Front cover of a benchtop plasma cleaner: it closes the frame's front and holds the instruments. x from the middle, z from the bench, in mm.

Frame opening 509.2 x 299.2, centred at (0, 225). Four M4 threads lie 11 in from its edges; they and three ledges back the panel 1.9 behind the frame's face. One ledge is under the emergency stop, its upper edge at z 85.4.

Chamber flange, 222 x 212, centred (-126.5, 221), stands through the panel.

Screen (145.5, 300), cut-out 131 x 79; pressure switch (33, 300), body 28 square; 22 mm buttons (193, 192.5), (193, 118.5), emergency stop (118, 118.5); flow meters, M10 studs at x 18 and 52, z 112 and 192; potentiometer, M8 bush, (118, 192.5), with a 2.4 mm anti-turn tab 11.5 to its right.

The panel's earth lead ends on an M4 weld stud on its back, at (232, 150).

A hand may hit the emergency stop with 200 N. 200 a year.

Tabs and ledges already support the edges, so the panel can stay a flat blank without folds. It is laser cut from 1.9 mm DC01, which brings its face level with the frame. The earth stud is welded on next, and its thread and flange are masked while the panel is powder coated, because the coat insulates the panel from the frame.

The outline is 506.2 x 296.2 mm. That leaves 1.5 mm all round for the errors of a welded frame. The chamber opening is 223.5 x 213.5 mm, only 0.75 mm larger than the flange on each side. The four screw holes are therefore 5.5 mm for M4: the panel can shift 0.75 mm and be centred round the flange before it is tightened.

The 200 N blow lands 33 mm above the ledge under the emergency stop, so most of it goes through that ledge into the frame.

Instrument holes follow their fittings: 22.3 mm for the buttons, 10.5 mm for the M10 studs, 28.5 mm square for the pressure switch. Beside the potentiometer's 8.3 mm hole, a 3 mm hole takes the tab that stops its body turning with the knob.

The part in OpenSCAD (millimetres):

```openscad
// Front panel. The origin is the middle of its outer face, 225 above the bench; x is to the right, y up and z out to the front.

$fn = 96;

SHEET = 1.9;
WIDE_4 = 5.5;  // M4 clearance holes where welded or folded pieces meet
BUSH_CLEAR = 0.5;  // round the threaded bush of a fitting in a panel
WIDTH = 560;
HEIGHT = 350;
FOOT_H = 50;
TUBE = 25.4;
MID_Z = FOOT_H + HEIGHT / 2;
OPEN_W = WIDTH - 2 * TUBE;
OPEN_H = HEIGHT - 2 * TUBE;
// gap to the welded frame, corner radius, screws from the frame
PANEL_GAP = 1.5;
PANEL_R = 3;
PANEL_SCREW = 11;
// openings in the front panel: gap round the chamber, corner radius
FLANGE_GAP = 0.75;
CUT_R = 1;
AXIS_X = -126.5;
AXIS_Z = 221;
FLANGE_W = 222;
FLANGE_H = 212;
SCREEN_AT = [145.5, 300];
SCREEN_CUT = [131, 79];
SWITCH_AT = [33, 300];
SWITCH_CUT = 28.5;
METER_X = [18, 52];
METER_Z = 152;
METER_PORTS = 80;
METER_STUD = 10;
COLUMNS = [118, 193];
ROWS = [118.5, 192.5];
KNOB_AT = [COLUMNS[0], ROWS[1]];
START_AT = [COLUMNS[1], ROWS[1]];
EMERGENCY_AT = [COLUMNS[0], ROWS[0]];
STOP_AT = [COLUMNS[1], ROWS[0]];
// its tab keeps it from turning
POT_HOLE = 8.3;
POT_TAB = 11.5;
POT_TAB_HOLE = 3;
BUTTON_HOLE = 22.3;
eps = 0.01;

// The four corners of a rectangle with half sides a and b.
function corners(a, b) = [[-a, -b], [a, -b], [a, b], [-a, b]];

function panel_screws(w, h) = corners(w / 2 - PANEL_SCREW, h / 2 - PANEL_SCREW);

module rounded_rectangle(size, r) {
    offset(r = r)
        square([size[0] - 2 * r, size[1] - 2 * r], center = true);
}

module circles(d, at) {
    for (p = at)
        translate(p) circle(d = d);
}

// The outline and corner holes of the panel for a frame opening of w by h. A panel's outer face is z = 0.
module panel_blank(w, h) {
    difference() {
        rounded_rectangle([w - 2 * PANEL_GAP, h - 2 * PANEL_GAP], PANEL_R);
        circles(WIDE_4, panel_screws(w, h));
    }
}

module panel_openings() {
    translate([AXIS_X, AXIS_Z])
        rounded_rectangle([FLANGE_W + 2 * FLANGE_GAP, FLANGE_H + 2 * FLANGE_GAP], CUT_R);
    translate(SCREEN_AT)
        rounded_rectangle(SCREEN_CUT, CUT_R);
    translate(SWITCH_AT)
        rounded_rectangle([SWITCH_CUT, SWITCH_CUT], CUT_R);
    circles(BUTTON_HOLE, [START_AT, STOP_AT, EMERGENCY_AT]);
    circles(METER_STUD + BUSH_CLEAR, [for (x = METER_X, s = [-1, 1]) [x, METER_Z + s * METER_PORTS / 2]]);
    circles(POT_HOLE, [KNOB_AT]);
    circles(POT_TAB_HOLE, [KNOB_AT + [POT_TAB, 0]]);
}

module panel() {
    difference() {
        translate([0, 0, -SHEET])
            linear_extrude(height = SHEET)
                panel_blank(OPEN_W, OPEN_H);
        translate([0, -MID_Z, -SHEET - eps])
            linear_extrude(height = SHEET + 2 * eps)
                panel_openings();
    }
}

panel();
```
